On each suspension arm of a patrol robot, a stud carries the lower eye of the spring damper. The arm is a steel plate 10 mm thick with a 16.3 mm hole for the stud, which never has to leave it. Measured from the plate's inner face, the middle of the eye lies 43 mm inboard. The eye is 20 mm wide with a 12 mm bore, turns on the stud by about 8° each way as the wheel moves, and must come off for service without harm to the arm. At worst the damper pushes with 970 N, square to the stud. Spray and road dirt reach it. We need 100 a year.

The eye stands well clear of the plate, so the stud is a cantilever and bending sets its diameters. At the plate the moment is 970 N × 43 mm = 41.7 N m. A 20 mm body bears 53 MPa there, and the narrower spigot in the plate at most 104 MPa, well within S235, a steel that also welds readily to the arm.

A 16 mm spigot fills the plate's thickness and locates the stud. Its far end is chamfered by 1 mm, which leaves room for weld. That weld alone is too weak: with a throat of about 1 mm on a 16 mm ring (201 mm³) it would bear 207 MPa, too much under a load that comes and goes. So the stud also gets a fillet weld with a 3 mm throat all round the 20 mm body at the plate's inner face; by itself (942 mm³) that bears 44 MPa.

The body ends 32.9 mm from the plate as a shoulder for the eye. The pin beyond it is 11.94 mm, a running fit in the 12 mm bore, and bears about 59 MPa at its root. A 9 mm groove takes an E-clip and leaves the eye 0.2 mm of end play. A tapered tip leads the eye on. All of it is round, so it is turned from bar in two set-ups.

Bare S235 rusts in the spray, and a rusted pin would hold the eye fast. The welded arm and stud are therefore painted, but the pin and its groove are masked, since the fit leaves only 0.03 mm a side. The pin is coated with water-resistant grease before the eye goes on, and again at each service.

CAD program (FreeCAD, mm):

```python
"""Damper stud."""

import FreeCAD as App
import Part
from FreeCAD import Vector

ARM_X = 215
ARM_T = 10
DAMPER_X = 172
EYE_W = 20
PIN_D = 12


def half_section(outside, inside=None):
    """What a turned piece is revolved from: diameters and heights, both lists rising."""
    inside = inside or [(0, outside[0][1]), (0, outside[-1][1])]
    points = [Vector(d / 2, 0, z) for d, z in outside + inside[::-1]]
    return Part.Face(Part.makePolygon(points + points[:1]))


STUD_L, CLIP_T, CLIP_GROOVE = ARM_X - DAMPER_X - EYE_W / 2 - 0.1, 1.1, 9  # DIN 6799 9
STUD_END = -STUD_L - EYE_W - 0.2


def clip_end(z):
    """A pin's end below z, with the groove of its E-clip and a lead-in."""
    return [(PIN_D - 1.6, z - 4), (PIN_D - 0.06, z - 3.2), (PIN_D - 0.06, z - CLIP_T - 0.05), (CLIP_GROOVE, z - CLIP_T - 0.05), (CLIP_GROOVE, z), (PIN_D - 0.06, z)]


# Welded to the arm in the spigot's chamfer and by a fillet, throat 3, all round the 20 body; then painted, with pin and groove masked, and the pin greased
DAMPER_STUD = clip_end(STUD_END) + [(PIN_D - 0.06, -STUD_L), (19, -STUD_L), (20, 0.5 - STUD_L), (20, 0), (16, 0), (16, ARM_T - 1), (14, ARM_T)]
outside = DAMPER_STUD
inside = None

part = half_section(outside, inside).revolve(Vector(0, 0, 0), Vector(0, 0, 1), 360)

result = part
Part.show(result)
```
